- Purpose: support a crank pin that carries a drive link well away from the crank's face.
- Crank: 30 mm S355 plate. Datum is its axis and its face; the pin stands 215 mm from the axis, in a 42 mm bore.
- Link hub: 80 across, on the pin, from 60 to 116 mm off the face.
- Load: up to 70 kN at 88 mm off the face, nearly along the crank at the worst angle.
- Beside the crank swings an arm, 30 to 165° to one side of the crank's line. Its foot is a disc of radius 88 about the axis, 5 to 30 mm off the face, with a straight rear edge 45 mm from the arm's line. A buffer on the arm reaches 66 mm from that line at the pin's height.
- Quantity: 10 a year.

Left alone, the pin would bend over 88 mm. The boss carries it out to 55 mm, 5 short of the hub.

It is 80 across. At its root the load makes 70,000 × 88 = 6.2 kN·m, and the ring of 80 by 42 has 46,400 mm³, so the stress is about 133 MPa before any other help. With the arm at 30° the pin lies 107.5 mm from the arm's line, which leaves the boss 1.5 mm to the buffer.

A rib runs from the boss toward the axis, since the worst load acts along the crank. It ends in a radius of 14, at 98 along and 45 to the side away from the arm. There it clears the foot's disc by 6 mm. On the crank's own line it would strike the foot's rear edge.

Boss and rib are flame-cut as one outline from thick S355 and welded on. The 42 mm bore is cut afterwards, in line with the crank's.

CAD program (build123d, mm):

```python
"""Crank boss."""

import math
from build123d import *

CRANK = 215  # from the crank's axis to its pin
HUB = 80
PIN = 42
CRANK_BOSS, CRANK_BOSS_L, CRANK_RIB_END, CRANK_RIB_R = HUB, 55, (98, -45), 14  # carries the crank pin up to the drive link, and runs on as a rib


def polar(r, angle, centre=(0, 0)):
    return (centre[0] + r * math.cos(math.radians(angle)), centre[1] + r * math.sin(math.radians(angle)))


DOWN = (Align.CENTER, Align.CENTER, Align.MAX)


def on_bottom(z, *points):
    return Locations(*[Location((x, y, z), (180, 0, 0)) for x, y in points or [(0, 0)]])


def plain(d, depth):
    Cylinder(d / 2, depth, align=DOWN, mode=Mode.SUBTRACT)


def band(a, ra, b, rb):
    """The four points at which the outer tangents of two circles touch them, counter-clockwise."""
    along = math.degrees(math.atan2(b[1] - a[1], b[0] - a[0]))
    spread = math.degrees(math.acos((ra - rb) / math.dist(a, b)))
    return polar(ra, along - spread, a), polar(rb, along - spread, b), polar(rb, along + spread, b), polar(ra, along + spread, a)


def crank_boss_outline():
    """The rib keeps to the crank's lower side, clear of the arm's pilot foot."""
    with BuildSketch() as boss:
        Polygon(*band((CRANK, 0), CRANK_BOSS / 2, CRANK_RIB_END, CRANK_RIB_R), align=None)
        with Locations((CRANK, 0)):
            Circle(CRANK_BOSS / 2)
        with Locations(CRANK_RIB_END):
            Circle(CRANK_RIB_R)
    return boss.sketch


with BuildPart() as boss:
    extrude(crank_boss_outline(), CRANK_BOSS_L)
    with on_bottom(0, (CRANK, 0)):
        plain(PIN, CRANK_BOSS_L)

result = boss.part
```
